A plastic handle body is clamped flat on a sheet-metal cabinet door and covers two openings in it. This part seals the joint between body and door against water and dust, to IP65. Rain also reaches the lower opening through the body's lock window, and a sealed cap behind the door holds it there; the cross run must keep it from the upper opening.

- It lies in a groove in the body's back, 2.7 mm wide and 1.3 mm deep.
- The groove's centreline is a rectangle of 41.8 x 158.3 mm with corners of 4.75 mm radius.
- A cross run, equally wide, joins the long sides 81.65 mm below the top run's centreline. The inside corners there have a radius of 1.5 mm.
- The body's land touches the door, so the groove's depth is all the height left.
- The clamping is light: one nut and two small screws.
- It is bonded in before the handle is fitted.
- 50,000 a year are needed.

Light clamping over a path this long calls for closed-cell foam rather than solid rubber. The groove leaves 1.3 mm of height, so a 2 mm sheet is squeezed by 0.7 / 2 = 35%, and the land keeps it from being crushed further.

The strip is 2.5 mm wide, which leaves 0.1 mm to each wall for laying it in. Both loops share the cross run and form one piece, so there are no butt joints to leak and only one part to place.

It is die-cut with both windows and the outline in one stroke. That asks for one thickness throughout and straight edges. The 1.5 mm corners at the cross run follow the groove.

The model, in FreeCAD:

```python
"""Dish gasket; the dish is the handle's body.

Y points up from the handle's spindle axis, which lies 21.65 mm below the top run's centreline.
Z runs from the face on the door to the face in the groove.
"""

import FreeCAD as App
import Part
from FreeCAD import Vector

DISH_L = 165
DISH_W = 48.5
SPINDLE_FROM_TOP = 25
DISH_Y = SPINDLE_FROM_TOP - DISH_L / 2
GASKET_W, GASKET_T, GASKET_EDGE, GASKET_BAR = 2.5, 2, 2.1, -60
GASKET_R = 1.5
GASKET_CORNER = 6


def upright_edges(shape):
    return [e for e in shape.Edges if e.BoundBox.ZLength > GASKET_T / 2]


def dish_plate(inset, corner):
    width = DISH_W - 2 * inset
    length = DISH_L - 2 * inset
    plate = Part.makeBox(width, length, GASKET_T, Vector(-width / 2, DISH_Y - length / 2, 0))
    return plate.makeFillet(corner - inset, upright_edges(plate))


bar_l = DISH_W - 2 * GASKET_EDGE - GASKET_W
bar = Part.makeBox(bar_l, GASKET_W, GASKET_T, Vector(-bar_l / 2, GASKET_BAR - GASKET_W / 2, 0))

# One loop round each opening in the door.
# Drawn free; the door squeezes it flush with the dish. Die-cut, not foamed in place
gasket = (
    dish_plate(GASKET_EDGE, GASKET_EDGE + GASKET_CORNER)
    .cut(dish_plate(GASKET_EDGE + GASKET_W, GASKET_EDGE + GASKET_CORNER))
    .fuse(bar)
    .removeSplitter()
)
bar_corners = [
    e for e in upright_edges(gasket) if abs(e.CenterOfMass.y - GASKET_BAR) < GASKET_W
]
gasket = gasket.makeFillet(GASKET_R, bar_corners)

result = gasket
Part.show(result)
```
